Room air, 1,000 m³/h of it, has to be led smoothly through a 300 mm bore in a fan's mounting plate and into the eye of the wheel turning below. With the plate's upper face and the fan axis as datum, the eye is 240 mm in inside diameter and its edge is 30 mm down, the radial gap to it must be 2 to 3 mm all round with at least 2 mm of overlap, and the plate offers eight M4 threads evenly spaced on a 378 mm circle. A finger guard with a hoop of 304 mm outside diameter rests on top and shares the four diagonal threads, the walls of a filter holder stand 406 mm apart around it, and 250 Pa below the plate pushes the part up with about 7 N; make 4,000 a year, for air of 5 to 40 °C.

The part needs a smooth flare and a round throat, and carries almost no load. Spinning gives both from 1 mm aluminium 5052.

The throat is 235 mm outside, so the gap to the eye is 2.5 mm. It ends 34 mm down, 4 mm inside the eye, and its last 4.5 mm is straight, which keeps the gap even over the overlap.

Air passes the throat at 0.278/0.0426 = 6.5 m/s, a dynamic pressure of 0.6 x 6.5² = 25 Pa. A sharp edge would lose about half of that. The 30 mm bend avoids most of this loss, and it meets the flat flange at 147 mm radius, so the curve clears the bore by 3 mm.

The flange is 394 mm across, and the guard's hoop lies on its flat part. The eight holes are 5 mm for M4 screws. That lets the ring move 0.5 mm any way, so it can be centred in the eye with a feeler before the screws are tightened.

CAD program (build123d, mm):

```python
"""Inlet ring."""

from build123d import *

M4_PLAY_HOLE = 5  # lets the ring move 0.5 any way on its M4 screws
RING_D, RING_PCD, RING_T = 394, 378, 1
THROAT_R, BELL_R, RING_DEPTH = 117, 30, 34


def turned(points, angles):
    return [tuple(Vector(point).rotate(Axis.Z, angle))[:2] for angle in angles for point in points]


QUARTERS, DIAGONALS = (0, 90, 180, 270), (45, 135, 225, 315)
RING_SCREWS, GUARD_SCREWS = (turned([(RING_PCD / 2, 0)], angles) for angles in (QUARTERS, DIAGONALS))


def folded(points, t, radius=None):
    """The section of a sheet along its middle line."""
    with BuildSketch() as section:
        with BuildLine():
            FilletPolyline(*points, radius=radius or 1.5 * t)
        trace(line_width=t)
    return section.sketch


def holes(points, d):
    with Locations(*points):
        Hole(d / 2)


with BuildPart() as ring:
    with BuildSketch(Plane.XZ):
        add(folded([(THROAT_R, -RING_DEPTH), (THROAT_R, RING_T / 2), (RING_D / 2, RING_T / 2)], RING_T, BELL_R))
    revolve(axis=Axis.Z)
    holes(RING_SCREWS + GUARD_SCREWS, M4_PLAY_HOLE)  # it is centred in the eye with a feeler, on the bench

result = ring.part
```
